A wafer prealigner needs an enclosure round its motor and wiring, between a deck and a top plate 160 mm above it. The top plate is 170 × 260 mm, with 30 mm bevels on both corners of one long side. From its front corner on the other long side, three hexagon posts, 10 mm across flats, stand at (40, 15), (130, 15) and (130, 245) mm and carry the top plate. Two press-in connectors go through the short front wall at 55 and 107 mm across and 128 mm up; each needs a 40 × 10 mm opening and reaches 10 mm in from the wall's outer face. The long side without bevels is closed by a separate flat sheet. The machine works in clean air, and 40 are built a year.

The posts carry the top plate, so the case only encloses and has to hold two connectors. I fold it from one strip of 1.9 mm 5052, 160 mm high to match the posts.

Four 45° bends form both short walls, the bevels and the long wall. The strip is open on the plain long side, where the separate sheet is welded in. That way no seam falls on the bevelled corners, and the press brake can reach every bend. The inside radius is 3 mm, gentle for this alloy.

The connector openings are cut in the flat blank. 12 mm of metal stays between them and about 11 mm before the first bend, so folding doesn't distort them. The posts clear the walls by at least 7 mm, but not the connectors. The post at (40, 15) stands right behind the left one: with a flat to the front it touches, and with a corner to the front it is 0.8 mm in the way. So I ask the designer of the deck and the top plate to move the holes for both front posts 3 mm back, to 18 mm from the front; that leaves at least 2 mm. The case itself needs no change for it.

Anodising after welding gives a hard surface that sheds no paint into the clean air.

The part in OpenSCAD (millimetres):

```openscad
// Aligner case. The front corner from which the brief measures lies at x = -225, y = 225, and the deck's face at z = 0.

$fn = 96;

CHASSIS = 1.9;
ALIGNER_X = [-225, -55];
ALIGNER_Y = [225, 485];
ALIGNER_BEVEL = 30;
ALIGNER_R = 3;
ALIGNER_H = 160;
ALIGNER_PORTS = [-170, -118];
ALIGNER_PORT = [40, 10];
ALIGNER_PORT_Z = 128;

function span(size, middle = 0) = [middle - size / 2, middle + size / 2];

// A box between two values on each axis.
module block(xs, ys, zs) {
    translate([xs[0], ys[0], zs[0]])
        cube([xs[1] - xs[0], ys[1] - ys[0], zs[1] - zs[0]]);
}

// Corners of the prealigner, counter-clockwise from its open side.
function aligner_plan(left = ALIGNER_X[0]) =
    let (right = ALIGNER_X[1], front = ALIGNER_Y[0], back = ALIGNER_Y[1])
    [
        [left, front],
        [right - ALIGNER_BEVEL, front],
        [right, front + ALIGNER_BEVEL],
        [right, back - ALIGNER_BEVEL],
        [right - ALIGNER_BEVEL, back],
        [left, back]
    ];

// The plan with rounded bends, inset from the outer face; it runs on past the open side.
module outline(inset = 0) {
    bend = ALIGNER_R + CHASSIS;
    offset(r = bend - inset)
        offset(delta = -bend)
            polygon(aligner_plan(ALIGNER_X[0] - 4 * bend));
}

// Section of the folded sheet, cut off square at the open side.
module folded() {
    intersection() {
        difference() {
            outline();
            outline(CHASSIS);
        }
        translate([ALIGNER_X[0], ALIGNER_Y[0] - 1])
            square([ALIGNER_X[1] - ALIGNER_X[0] + 1, ALIGNER_Y[1] - ALIGNER_Y[0] + 2]);
    }
}

difference() {
    linear_extrude(ALIGNER_H) folded();
    for (x = ALIGNER_PORTS)
        block(span(ALIGNER_PORT[0], x), span(4 * CHASSIS, ALIGNER_Y[0]), span(ALIGNER_PORT[1], ALIGNER_PORT_Z));
}
```
